- Lags the underside of an oven chamber. Three identical layers are stacked in each oven: 3,000 a year.
- Datum: the chamber's centre line, and y back from the cabinet's front.
- Space: 325 wide between the side insulation, y 1 to 290.5, and 38 high for the whole stack.
- Two sheet-metal legs pass down through it. Each is 2 thick, 116 to 118 from the centre line, and runs from y 45 to 255.
- The legs are already in place, and their feet turn outward below. Each layer has to slide in from the rear.
- Heating elements under the chamber run 13.5 above the top layer, and reach 350 °C.
- The stack may lose 30 W with the chamber at 200 °C and the air below at 50.
- No open gap round the legs, and no crumbs.

Rigid wool would have to be notched round the legs, and it crumbles where they rub. Needled E-glass felt closes round them and stands 550 °C, against the elements' 350. Three layers of 10 mm make 30, which leaves 8 free below.

The loss follows from the area: 0.05 W/mK x 0.094 m² x 150 K / 0.03 m = 24 W, inside the allowance.

Each layer is a plain rectangle, 325 x 289.5, with two slits 117 from the centre line. They are knife cuts, 0.2 wide, which the 2 mm legs spread, so the felt presses on both faces. The slits are open at the front edge and end at y 255, at the back of the legs. The layer can therefore be pushed forward over them from behind, and the last 35 mm hold it together. A steel-rule die cuts outline and slits in one stroke.

CAD program (FreeCAD, mm):

```python
"""Floor insulation."""

import FreeCAD as App
import Part
from FreeCAD import Vector

SKIN = 1
CHAMBER_W = 280
CHAMBER_D = 280
WALL = 2.5
RIM_Y = -12
LINER_W = CHAMBER_W + 2 * WALL
BACK_Y = RIM_Y + CHAMBER_D + WALL  # outer face of the back wall
ANGLE = 20
LEG_T = 2
LEG_X = 116
LEG_Y = 150
LEG_L = 210
SLAB_Y = SKIN
FELT_T = 10
FELT_SLIT = 0.2
CORE_W = LINER_W + 2 * ANGLE
SLAB_END = BACK_Y + ANGLE

floor = Part.makeBox(CORE_W, SLAB_END - SLAB_Y, FELT_T, Vector(-CORE_W / 2, SLAB_Y, 0))

# slits, which the legs spread
slit_l = 2 * LEG_Y + LEG_L
for s in (-1, 1):
    x = s * (LEG_X + LEG_T / 2)
    slit = Part.makeBox(FELT_SLIT, slit_l, FELT_T, Vector(x - FELT_SLIT / 2, -slit_l / 2, 0))
    floor = floor.cut(slit)

result = floor
Part.show(result)
```
